- Draws the neck of a laser head tight against the end plate of the optical housing.
- Datum: the end plate's inner face, on the neck's axis.
- The neck comes through a 34 mm bore and stands out by 12, with an M33 x 1 thread. Outside, its shoulder, 54 across, bears on the plate.
- Room inside: 50 all round the axis.
- It is reached from above with the housing's cover off, and must be tightened firmly in that space.
- Worst load: 84 N m of bending at the plate, when the nozzle jams. The shoulder must not lift.
- Clean, closed housing; it is undone only to remove the head.
- 120 a year.

To keep the shoulder shut all round, the nut's pull must press its edge at least as hard as the bending relieves it. On a ring from 34 to 54, that takes 8 x 54 x 84,000 / (54² + 34²) = 8.9 kN. Over 10 mm of M33 x 1 thread, that shears about 520 mm² at 17 MPa, so 6061 is strong enough.

The outside is 50. Less the chamfer, that leaves a ring from 34 to 48 bearing on the plate, at about 10 MPa. The height of 10 keeps the nut within the 12 of thread that stands out.

A hexagon would need milling after the turning. Instead there are two 4 mm holes, 42 apart, for a face spanner. They leave 2.5 mm to the thread and 2 to the rim. At a friction of 0.15, the pull of 8.9 kN takes about 54 N m, or 1.3 kN on each of the spanner's pins, so these must be hardened.

It is turned in two chuckings, the holes are drilled in a jig, and it is anodised black.

CAD program (build123d, mm):

```python
"""Neck nut."""

from build123d import *

UP = (0, 0, 1)
NECK_THREAD = 33


def facing(points, way):
    """Places at the points, with z along way."""
    return [Location(Plane(p, z_dir=way)) for p in points]


def span(size, middle=0):
    return middle - size / 2, middle + size / 2


def drill(points, way, d, depth):
    """Plain holes into the face that looks along way."""
    with Locations(*facing(points, way)):
        Cylinder(d / 2, depth, align=(Align.CENTER, Align.CENTER, Align.MAX), mode=Mode.SUBTRACT)


def turned(*profile):
    """A body of revolution about z through (diameter, z) points."""
    with BuildPart() as part:
        with BuildSketch(Plane.XZ):
            Polygon(*[(d / 2, z) for d, z in profile], align=None)
        revolve(axis=Axis.Z)
    return part.part


def ring_nut(d, thread, height):
    return turned((thread, 0), (d - 2, 0), (d, 1), (d, height - 1), (d - 2, height), (thread, height))


with BuildPart() as part:
    add(ring_nut(50, NECK_THREAD, 10))
    drill([(x, 0, 10) for x in span(42)], UP, 4, 10)  # for a face spanner

result = part.part
```
